Foam behind a cold chamber soaks up water if room air reaches it, so a refrigerated cabinet needs a vapour-tight rear wall over its foam, 1,000 a year, hidden behind a cover. With x from the middle, y from the cabinet's front face and z from the ground, it lies at y 540.8 against the edges of two decks, at z 292 to 304 and 1,228 to 1,243, in a shell 648.2 mm wide inside, and is lowered in from above through a gap 25 mm deep; 2.9 mm screws hold at x -280, 60 and 280, z 299 and 1,233. Insulating sleeves end on it, 14 mm across with 8.5 mm bore at (x, z) (0, 1,038), (-10, 550), (-67, 1,142), (-43, 1,142), (212, 620) and (212, 914), and 36 mm across with 14.5 mm bore for clamped heater glands at (-170, 480) and (-170, 520); a 0.64 kg fan motor hangs on M4 screws at x ±24, z 1,038. The chamber's M4 earth stud comes through at (-60, 460) and reaches y 550. 2.9 mm tapping screws hold a thermal limiter at (-10, 525) and (-10, 575), and pipe clips at (0, 362), (-119, 320) and (147, 670).

Water vapour doesn't pass through sheet metal, so only edges and holes matter. I take 0.76 mm galvanised steel, laser cut and folded; its zinc protects it without paint, and nobody sees it.

The skin is 647.4 mm wide, 0.4 mm clear of the shell on each side, and runs from z 292 to 1,240, which gives a 12 mm overlap on both decks. Its side edges turn back by 10.8 mm. They stiffen the sheet, leave its foam side flat, and still pass the 25 mm gap from above, of which the earth stud leaves 16 mm.

With dry joints the skin wouldn't be vapour-tight: a 0.4 mm slit would stand open down each side for 948 mm, and the laps on the decks would be bare metal on metal. I close both with butyl sealant before foaming. A 3 mm bead goes across each deck's edge before the skin goes in, from wall to wall and into the 1.8 mm notches at the deck's corners. The motor's weld nuts already stand 9 mm out of the sheet's foam side and must not wipe the upper bead off, so the sheet is lowered along the back of the gap: it then clears the beads by 11 mm, and the nuts by 2 mm. The deck screws then draw the sheet onto the beads. Another bead goes down each slit from behind and turns in over the flange's top and bottom ends, where a gap of 0.4 x 10.8 mm would otherwise stay open at each corner.

Each passage has the same bore as its sleeve. The sheet thus covers the sleeve's end and keeps the foam shut in, and the heater's nuts clamp through it onto the sleeve instead of crushing foam.

Holes of 4.8 mm suit M4 weld nuts for the motor, as the sheet is barely one thread pitch thick. The deck screws pass 3.4 mm holes, and 2.2 mm pilot holes take light fittings.

The part in OpenSCAD (millimetres):

```openscad
// Back skin. The foam's rear wall and vapour barrier.
// The origin is in the middle of the cabinet's width, 750 above the ground, on the sheet's rear face (y 541.5 in the cabinet).
// Here y runs up, and z toward the cabinet's front.

$fn = 96;
eps = 0.1;

T = 0.91;
T_INOX = 0.76;
NUT_HOLE = 4.8;  // hole over an M4 weld nut
TAPPING_PILOT = 2.2;
TAPPING_HOLE = 3.4;
W = 650;
ROOF_Z = 292;
DECK_Z = 1243;
INNER_W = W - 2 * T;
LINER_Z = 750;
WALL_SLEEVE = [14, 8.5];
GLAND_SLEEVE = [36, 14.5];  // the thick ones keep the foam off the heater's glands
SKIN_SCREWS = [for (x = [-280, 60, 280], z = [ROOF_Z + 7, DECK_Z - 10]) [x, z - LINER_Z]];
FAN_AT = [0, 288];
MOTOR_SCREWS = [for (x = [-24, 24]) FAN_AT + [x, 0]];
PROBE_AT = [-55, 392];
PROBES = [for (x = [-12, 12]) PROBE_AT + [x, 0]];
HEATER_AT = [-170, -250];
HEATER_PITCH = 40;
GLANDS = [for (s = [-1, 1]) HEATER_AT + [0, s * HEATER_PITCH / 2]];
LIMIT_AT = [-10, -200];  // the limiter's stem feels the duct's air, or the heater's rising heat if the fan stops
LINER_STUD = [-60, -290];
LIMIT_EARS = [[0, -25], [0, 25]];
LIMIT_SCREWS = [for (ear = LIMIT_EARS) LIMIT_AT + ear];
COIL_UP = -70;
ROW_PITCH = 40;
SOCKET = 10;
TUBE_END = 188;
TAIL_X = 212;
ELBOW_LEG = TAIL_X - TUBE_END + SOCKET;
ACCUMULATOR = [25, 120];
ACCUMULATOR_UP = 20;
COIL_IN = [TAIL_X, COIL_UP - 1.5 * ROW_PITCH];  // the evaporator coil is fed from below, so that liquid stays in it at a stop
TAILS = [COIL_IN, [TAIL_X, ACCUMULATOR_UP + ACCUMULATOR[1] - SOCKET + ELBOW_LEG]];
PASSAGES = concat([FAN_AT, LIMIT_AT], PROBES, TAILS);
SUCTION_PORT = [127, 190, 140];
LIQUID_PORT = [-127, 190, 80];
LAGGING_D = 26;
CAPILLARY = 1.8;
EXCHANGE = [180, -266];
RUN_Z = EXCHANGE[1];
CLIP_EAR = 7;

// screw of a clip at a point, turned by an angle, round a tube of diameter d
function clip_screw(at, angle, d) = at + (d / 2 + CLIP_EAR) * [cos(angle), sin(angle)];

CLIP_SCREWS = [
    clip_screw([0, COIL_IN[1] + RUN_Z], 90, CAPILLARY),
    clip_screw([LIQUID_PORT[0], -430], 0, CAPILLARY),
    clip_screw([SUCTION_PORT[0], -80], 0, LAGGING_D)
];

x = INNER_W / 2 - 0.4;  // the slit beside the shell is closed with butyl sealant, as are the laps on the decks
FLANGE_END = -10;
SPAN = [LINER_Z - DECK_Z + 3, LINER_Z - ROOF_Z];

// One face of the folded sheet, with bends of radius r about the common centres
module outline(r, low) {
    bend_x = x - 2 * T_INOX;
    hull() {
        for (s = [-1, 1])
            translate([s * bend_x, -T_INOX]) circle(r);
        translate([-bend_x - r, low]) square([2 * (bend_x + r), 1]);
    }
}

// Sheet folded round its outside corners
module fold() {
    translate([0, -SPAN[0], 0])
        rotate([90, 0, 0])
            linear_extrude(SPAN[1] - SPAN[0])
                difference() {
                    outline(2 * T_INOX, FLANGE_END);
                    outline(T_INOX, FLANGE_END - eps);
                }
}

module holes(places, d) {
    for (p = places)
        translate([p[0], p[1], -eps])
            cylinder(d = d, h = T_INOX + 2 * eps);
}

difference() {
    fold();
    holes(PASSAGES, WALL_SLEEVE[1]);
    holes(GLANDS, GLAND_SLEEVE[1]);
    holes(MOTOR_SCREWS, NUT_HOLE);
    holes([LINER_STUD], 4.5);
    holes(SKIN_SCREWS, TAPPING_HOLE);
    holes(concat(LIMIT_SCREWS, CLIP_SCREWS), TAPPING_PILOT);
}
```
